A child rocks this thumb stick fore and aft to run a motor from a toy's control box; 200,000 are needed a year. Measured from the centre of the dome that covers it, with z up and the rocking along y, the dome has radii of 16.0 inside and 17.6 mm outside, and a round window of radius 10 with four lobes of radius 2.3, centred 10.6 mm from the axis at 45° and drawn out by 0.5 mm along y. A steel pin of 2 mm lies across at z 2.5, between cheeks 4 mm apart on a base whose top is at z 0.2, and two rubber-dome keys have their tops at z 4.0, y ±8; each closes at 0.5 of its 1.3 mm travel, with 1.6 N. The stick should swing 6.5° each way, survive 10 N at its tip, keep dust and fingers out of the window, and take a kit cross axle (4.74 mm across, arms 1.8) in its top.

The window has to stay covered while the stick moves, so the body is a ball cap of radius 15.5, 0.5 mm inside the dome. Its pivot lies 2.5 mm above the dome's centre, so the cap shifts by only 0.3 mm at full swing.

It is one ABS moulding. A post 3.6 mm wide hangs on the pin between the cheeks. It reaches below the cap's rim, so that a slide can form the 2.2 mm pivot hole from the side. Two feet stand on the keys, which centre the stick. At about 3° a foot has pressed its key by 0.5 mm; at 6.5° it has gone 1.04 mm, and 0.26 mm is left.

Four tabs, 3.2 mm across, then meet the window's lobes, so a hard push ends in the dome and not in the keys. The fluted stub rises to z 23.5, 21 mm above the pivot, where some 0.7 N works a key. Its blind cross socket is 7 mm deep.

CAD program (build123d, mm):

```python
"""Stick. About the centre of its dome."""

import functools
from math import hypot, radians, tan
from build123d import *

PITCH = 8
PLAY = 0.1  # all round the pivot pin; the socket's cut also runs this far past the stub's top
DRAFT, BORE_DRAFT = 1, 0.6
SOCKET_D, SOCKET_ARM, SOCKET_LAND = 4.68, 1.84, 3  # grips the tips of the cross
FLUTE_R = 2.2
FLUTE_H = 0.35
DOME_Z = 8.5
DOME_R = 17.6
LOBE_AT = 10.6
CAP_R = 15.5
CAP_RIM = 5.7
STUB_TOP = 23.5
STUB_R = 3.45
TAB_R = 1.6
PIVOT_Z, PIVOT_D, PIVOT_L, POST_W, POST_R = 11, 2, 8, 3.6, 2  # a stick's post turns on a steel pin
BOARD_TOP = 7.5
KEY_AT = 8
KEY_H = 5
UP = (Align.CENTER, Align.CENTER, Align.MIN)
SIDES = (1, -1)  # the foot toward +y, then the one toward -y
CUT = Mode.SUBTRACT


def lean(height, angle=DRAFT):
    return height * tan(radians(angle))


@functools.cache
def cross(across, arm):
    with BuildSketch() as section:
        Rectangle(across + 1, arm)
        Rectangle(arm, across + 1)
        fillet([v for v in section.vertices() if hypot(v.X, v.Y) < arm], 0.4)
        Circle(across / 2, mode=Mode.INTERSECT)
    return section.sketch


@functools.cache
def axle_hole(half=PITCH / 2, both=True):
    """Along z: tightest at z = 0, and opening toward its mouths. A blind one grips over a straight land."""
    land = 0 if both else SOCKET_LAND
    wider = 2 * lean(half - land, BORE_DRAFT)
    mouth, waist = cross(SOCKET_D + wider, SOCKET_ARM + wider).face(), cross(SOCKET_D, SOCKET_ARM).face()
    sections = [mouth.moved(Pos(0, 0, -half)) if both else waist, waist.moved(Pos(0, 0, land)), mouth.moved(Pos(0, 0, half))]
    return Solid.make_loft([s.outer_wire() for s in sections], ruled=True)


def flutes(r):
    """Four shallow grooves round a radius, between the arms of its cross hole."""
    with BuildSketch() as grooves:
        with PolarLocations(r - FLUTE_H + FLUTE_R, 4, start_angle=45):
            Circle(FLUTE_R)
    return grooves.sketch


foot, pivot = BOARD_TOP + KEY_H - DOME_Z, PIVOT_Z - DOME_Z
with BuildPart() as tabs:  # they stop it in the lobes of the window
    with PolarLocations(LOBE_AT, 4, start_angle=45):
        with Locations((0, 0, CAP_RIM)):
            Cone(TAB_R + 0.1, TAB_R - 0.03, 11, align=UP)
    Sphere(DOME_R + 0.4, mode=Mode.INTERSECT)
with BuildPart() as feet:  # each stands on a key, whose rubber dome centres the stick
    with Locations(*[(0, s * KEY_AT, foot) for s in SIDES]):
        Cone(1.1, 1.35, CAP_R - foot, align=UP)
    Sphere(CAP_R - 0.7, mode=Mode.INTERSECT)
with BuildPart() as stub:
    with BuildSketch(Plane.XY.offset(CAP_R - 2)):
        Circle(STUB_R)
        add(flutes(STUB_R), mode=CUT)
    extrude(amount=STUB_TOP - CAP_R + 2, taper=DRAFT)
with BuildPart() as stick:
    Sphere(CAP_R, arc_size1=10, align=None)
    add(tabs.part)
    add(stub.part)
    Sphere(CAP_R - 1.5, mode=CUT)
    split(bisect_by=Plane.XY.offset(CAP_RIM))
    with BuildSketch(Plane.XY.offset(pivot)):  # the post
        Rectangle(POST_W, 2 * POST_R)
    extrude(amount=CAP_R - 1.35 - pivot, taper=-BORE_DRAFT)
    with Locations((0, 0, pivot)):
        Cylinder(POST_R, POST_W, rotation=(0, 90, 0))
        Cylinder(PIVOT_D / 2 + PLAY, PIVOT_L, rotation=(0, 90, 0), mode=CUT)
    add(feet.part)
    with Locations((0, 0, STUB_TOP - 7)):
        add(axle_hole(7 + PLAY, False), mode=CUT)

result = stick.part
```
